In an orbital shaker, four cranks guide a moving plate that is also driven at its middle. Small errors in the cranks' places would jam it, so each crank's bearing needs a yielding seat in the plate.

Heights are from the plate's underside.
1. Plate: 1.5 mm aluminium with a 14 mm hole.
2. Bearing: 7 mm outside, 3 mm high, from -0.3 to 2.7. Its outer ring is 4.4 mm inside. The inner ring and the pin's end turn and must run free.
3. Below, the crank's web turns at -1.5.
4. The tray's underside is at 4 and should rest on this part.
5. Sideways stiffness about 30 N/mm, for errors of 0.2 mm.
6. Liquid from above must not reach the bearing.
7. Fitted by hand from above, with no fasteners. 8,000 a year.

Compliance, sealing and a snap fit together point to one rubber moulding: a blind grommet in soft EPDM, 40 Shore A.

Its groove fits the 14 mm hole and the 1.5 mm plate. A bead 0.8 mm proud snaps through below, and an 18 mm flange stops it above. The bead's underside is at -0.8, which leaves 0.7 mm to the turning web.

The bore is 6.7 mm, so it grips the 7 mm bearing. About 3.5 mm of rubber remains between bearing and plate, and that ring gives the sideways spring. The 30 N/mm is an estimate, to be measured on the first mouldings.

The closed top keeps liquid out and reaches height 4, where the tray lies on it. Inside, the roof presses only on the outer ring; a recess 0.5 mm deep frees the pin and the inner ring. The undercuts are small enough to strip from a compression mould.

The model, in CadQuery:

```python
"""Idler cup. A blind grommet of 40 Shore A in the spider, whose underside is z = 0. It grips the crank pin's bearing, and the tray lies on it."""

import cadquery as cq

POST_Z = 126.5
IDLER_D = 7
IDLER_H = 3
OUTER_SHOULDER = 5.8
PIN_Z = 2.7
CUP_D, CUP_BEAD = 14, 0.8
SPIDER_Z = 129.5
SPIDER_T = 1.5
TRAY_STANDOFF = (7.1, 4)
TRAY_Z = SPIDER_Z + TRAY_STANDOFF[1]

r, bead, bore, seat, top = CUP_D / 2, CUP_BEAD, IDLER_D / 2 - 0.15, POST_Z + PIN_Z + IDLER_H - SPIDER_Z, TRAY_Z - SPIDER_Z
cup = (
    cq.Workplane("XZ")
    .polyline([
        (0, top), (0, seat + 0.5), (OUTER_SHOULDER / 2 - 0.6, seat + 0.5), (OUTER_SHOULDER / 2 - 0.3, seat), (bore, seat), (bore, 0), (bore + 0.6, -bead),
        (r, -bead), (r + bead, -0.3), (r + bead, 0), (r, 0), (r, SPIDER_T), (r + 2, SPIDER_T), (r + 1.5, top),
    ])
    .close()
    .revolve(360, (0, 0, 0), (0, 1, 0))
)

result = cup
```
